- Two of these form a fork that holds one end of a steering cylinder in a tunnelling shield.
- Datum: the axis of the 90 mm pin. The steel plate that the fork stands on is 110 mm away, parallel to the pin.
- The cylinder's spherical bearing is 60 mm wide, and the fork is 62 mm wide inside.
- The cylinder pushes with 770 kN and pulls with 377 kN, shared by the two. It leans up to 3° sideways.
- Room: 105 mm to either side of the pin, measured along the plate and square to the pin.
- Damp, with some grit; no access during a drive.
- 72 a year.

Half of 770 kN comes to each lug, so 385 kN. In 50 mm S355 plate the 90 pin bears with 385 kN / (90 × 50) = 86 MPa.

Round the bore I keep a wall of 45, which gives the head a radius of 90. The pull of 188 kN then makes 42 MPa in the net section. Straight flanks widen to a 190 foot, which fits the room with 10 to spare each side. A 3° lean can put 40 kN sideways on one lug alone; over 110 that is 4.4 kNm, or 56 MPa at the foot.

Flame cutting suits plate of this thickness, and the outline needs no machining. The hole is cut small and bored in line with its mate after both are welded down, because welding would pull two finished bores out of line. A 1 mm chamfer on both sides leads the pin in.

The part in FreeCAD (millimetres):

```python
"""Lug."""

import FreeCAD as App
import Part
from FreeCAD import Vector
from math import atan2, cos, degrees, hypot, radians, sin, sqrt

LEAD_IN = 1
BULKHEAD = (700, 800)
FRONT_PIN = 910
LUG_T = 50
LUG_R = 90
LUG_FOOT = 190
LUG_H = FRONT_PIN - BULKHEAD[1]
PIN_D = 90


def polar(radius, angle):
    return radius * cos(radians(angle)), radius * sin(radians(angle))


def rise(radius, side):
    """How high a circle of that radius stands, so far to the side of its middle."""
    return sqrt(radius**2 - side**2)


def break_edges(part, radius, *heights, size=LEAD_IN):
    """A lead-in on the round edges of that radius, at those heights."""
    edges = [e for e in part.Edges if isinstance(e.Curve, Part.Circle) and abs(e.Curve.Radius - radius) < 0.01 and any(abs(e.Curve.Center.z - z) < 0.01 for z in heights)]
    return part.makeChamfer(size, edges)


def eared(radius, height, foot, bore):
    """A round head on the origin, with straight flanks down to a foot at x = height."""
    reach = hypot(height, foot / 2)
    touch = polar(radius, degrees(atan2(foot / 2, height) + atan2(rise(reach, radius), radius)))
    start = Vector(touch[0], touch[1], 0)
    end = Vector(touch[0], -touch[1], 0)
    flanks = Part.makePolygon([start, Vector(height, foot / 2, 0), Vector(height, -foot / 2, 0), end])
    head = Part.Arc(end, Vector(-radius, 0, 0), start).toShape()
    face = Part.Face(Part.Wire(flanks.Edges + [head]))
    if bore:
        face = face.cut(Part.Face(Part.Wire(Part.makeCircle(bore / 2)))).Faces[0]
    return face


def lug_sketch(bore=PIN_D):
    return eared(LUG_R, LUG_H, LUG_FOOT, bore)


part = lug_sketch().extrude(Vector(0, 0, LUG_T))
part = break_edges(part, PIN_D / 2, 0, LUG_T)

result = part
Part.show(result)
```
